- Carries one corner of a hand-pushed machine along a steel floor channel.
- Datum: the wheel's middle plane and axis.
- Channel: 52.7 mm wide inside, centred on the middle plane, with 2.7 mm radii in its lower corners. Its floor is 60 mm below the axis, and its walls steer the wheel.
- Bearings: two sealed 6204 side by side, 47 mm outside and 28 mm wide together, centred on the middle plane. Their inner rings are fixed to the axle.
- Room: 29 mm to each side of the middle plane.
- Load: up to 1,100 N, when the 220 kg machine rocks onto two wheels. Walking pace, with side pushes.
- Dry powder dust; no lubrication.
- 240 a year.

The axle height fixes the diameter at 120 mm. A width of 50 mm leaves 1.3 mm to each channel wall, so the walls steer without gripping. The 3 mm edge chamfers keep the tread off the corner radii even when the wheel runs against one wall.

I turn it from PA6 rod, which runs dry on steel. Tread and bearing seat are cut in one chucking, so they run true to each other. The seat is 46.91 mm, a light press on the 47 mm bearings. Side pushes could still walk them out of plastic, so they sit between a shoulder with a 40 mm bore and a groove for a 47 mm circlip. A chamfer at the open end leads the bearings in. About 35 mm of solid nylon remains outside the groove, ample for 1,100 N.

The model, in CadQuery:

```python
"""Wheel. Its axis is z; z = 0 is the face on the shoulder's side, so the middle plane lies at z = 25."""

import cadquery as cq

BORE_CIRCLIPS = {32: (1.2, 33.7, 1.3, 3.2, 6.6), 47: (1.75, 49.5, 1.85, 4.4, 7.3), 52: (2, 55, 2.15, 4.7, 7.6)}  # DIN 472: thickness, groove, its width, ring width, gap
WHEEL_D = 120
WHEEL_W = 50
BEARINGS = {"6201": (12, 18.4, 32, 10), "6204": (20, 28.6, 47, 14), "6205": (25, 33.6, 52, 15)}  # bore, inner ring, outside, width
WHEEL_SHOULDER, WHEEL_GROOVE = (WHEEL_W / 2 + s * BEARINGS["6204"][3] for s in (-1, 1))
WHEEL_OUT = [(WHEEL_D - 6, 0), (WHEEL_D, 3), (WHEEL_D, WHEEL_W - 3), (WHEEL_D - 6, WHEEL_W)]
WHEEL_IN = [(40, 0), (40, WHEEL_SHOULDER), (46.91, WHEEL_SHOULDER), (46.91, WHEEL_W - 1), (48.91, WHEEL_W)]  # 6204, pressed


def turn(outside, inside):
    """Revolves a profile of (diameter, z) about z; inside is a profile too."""
    points = [(d / 2, z) for d, z in outside + inside[::-1]]
    return cq.Workplane("XZ").polyline(points).close().revolve(360, (0, 0), (0, 1))


def bore_groove(bore, z):
    _, d, width, _, _ = BORE_CIRCLIPS[bore]
    return cq.Workplane("XY", origin=(0, 0, z)).circle(d / 2).extrude(width)


wheel = turn(WHEEL_OUT, WHEEL_IN).cut(bore_groove(47, WHEEL_GROOVE))

result = wheel
```
